- Keeps a motor coil off the end of its laminated stator tooth, and holds the turns in place. One sits at each end of twelve teeth.
- Datum: stack end z = 0; x runs out along the tooth from the shaft's axis.
- Tooth: stem 3.8 mm wide from x = 16.5 to 23.6, then the yoke; a 1 mm hole at x = 25.
- Slot papers, 0.25 mm thick, lie on both flanks of the stem and stand 0.7 mm past the stack.
- Coil: 42 turns of 0.6 mm wire, building up 3 mm, wound straight on to tooth and insulator under about 15 N.
- Room: 4.6 mm above the stack; rotor to 15.1 mm radius, housing bore from 26 mm; the next tooth is 30° away.
- Coils reach about 100 °C on rectified 325 V. All is potted level with the insulators' tops; then the coils' ends are soldered to a ring-shaped board that lies on the rear insulators.
- 480,000 a year.

Soldering heat and hot coils call for PPS-GF40, which also fills thin walls. At 480,000 a year it is moulded, and because it is symmetrical about the tooth's middle line, one shape serves both ends.

The bridge over the stem is 1.2 mm thick and exactly 3.8 mm wide, so the papers' cuffs lie along its sides and leave no bare corner. Its upper edges have a 0.5 mm radius for the wire.

A cheek at each end keeps the turns from sliding off. Both are 4.3 mm high, just over the 1.2 + 3 mm of bridge and coil. The inner one is 1 mm thick and stops 0.15 mm short of the line midway to the next tooth. The outer one, up to 2.1 mm thick, ends at 25.7 mm radius, inside the housing's bore. Without draft the cheeks would drag in the mould, so their upright faces have 0.5°. They thin from these sizes at the foot toward the top, by at most 0.04 mm off each face. The bridge runs 0.5 mm on into both cheeks, so that no gap opens where they lean away from it.

A tapered peg, 0.95 mm at its root, drops into the hole and places the part until the coil traps it.

The model, in CadQuery:

```python
"""Tooth insulator. It lies on the end of a tooth at z = 0, between the cuffs of the slot papers."""

import math
import cadquery as cq

TEETH = 12
STEM = 3.8
YOKE_X = 23.6
SHOE_X = 16.5
PEG_X = 25
PEG_D = 0.95
PEG_H = 1.2
LINER_T = 0.25
END_T, END_R, CHEEK_H, INNER_CHEEK_X, OUTER_CHEEK_R, COIL_GAP = 1.2, 0.5, 4.3, 15.75, 25.7, 0.3  # tooth insulator
COIL_BUILD = 3
CHEEK_DRAFT = 0.5  # the cheeks thin toward the top
BRIDGE_ROOT = 0.5  # how far the bridge runs into each cheek, as their faces lean away from it
COIL_IN = SHOE_X + LINER_T


def slope(length, angle):
    return length * math.tan(math.radians(angle))


def slot_edge(x):
    """How far coil and insulator may reach across, at x along their tooth."""
    return slope(x, 180 / TEETH) - COIL_GAP / 2


bridge = (
    cq.Workplane("XY", origin=((COIL_IN + YOKE_X) / 2, 0, 0))
    .box(YOKE_X - COIL_IN + 2 * BRIDGE_ROOT, STEM, END_T, centered=(True, True, False))
    .edges("|X and >Z")
    .fillet(END_R)
)

inner_cheek = (
    cq.Workplane("XY")
    .center((INNER_CHEEK_X + COIL_IN) / 2, 0)
    .rect(COIL_IN - INNER_CHEEK_X, 2 * slot_edge(INNER_CHEEK_X))
    .extrude(CHEEK_H, taper=CHEEK_DRAFT)
)

reach = STEM / 2 + LINER_T + COIL_BUILD
corner_x = math.sqrt(OUTER_CHEEK_R**2 - reach**2)
outer_cheek = (
    cq.Workplane("XY")
    .moveTo(YOKE_X, -reach)
    .lineTo(corner_x, -reach)
    .threePointArc((OUTER_CHEEK_R, 0), (corner_x, reach))
    .lineTo(YOKE_X, reach)
    .close()
    .extrude(CHEEK_H, taper=CHEEK_DRAFT)
)

peg = cq.Workplane(obj=cq.Solid.makeCone(PEG_D / 2 - 0.05, PEG_D / 2, PEG_H, pnt=cq.Vector(PEG_X, 0, -PEG_H)))

result = bridge.union(inner_cheek).union(outer_cheek).union(peg)
```
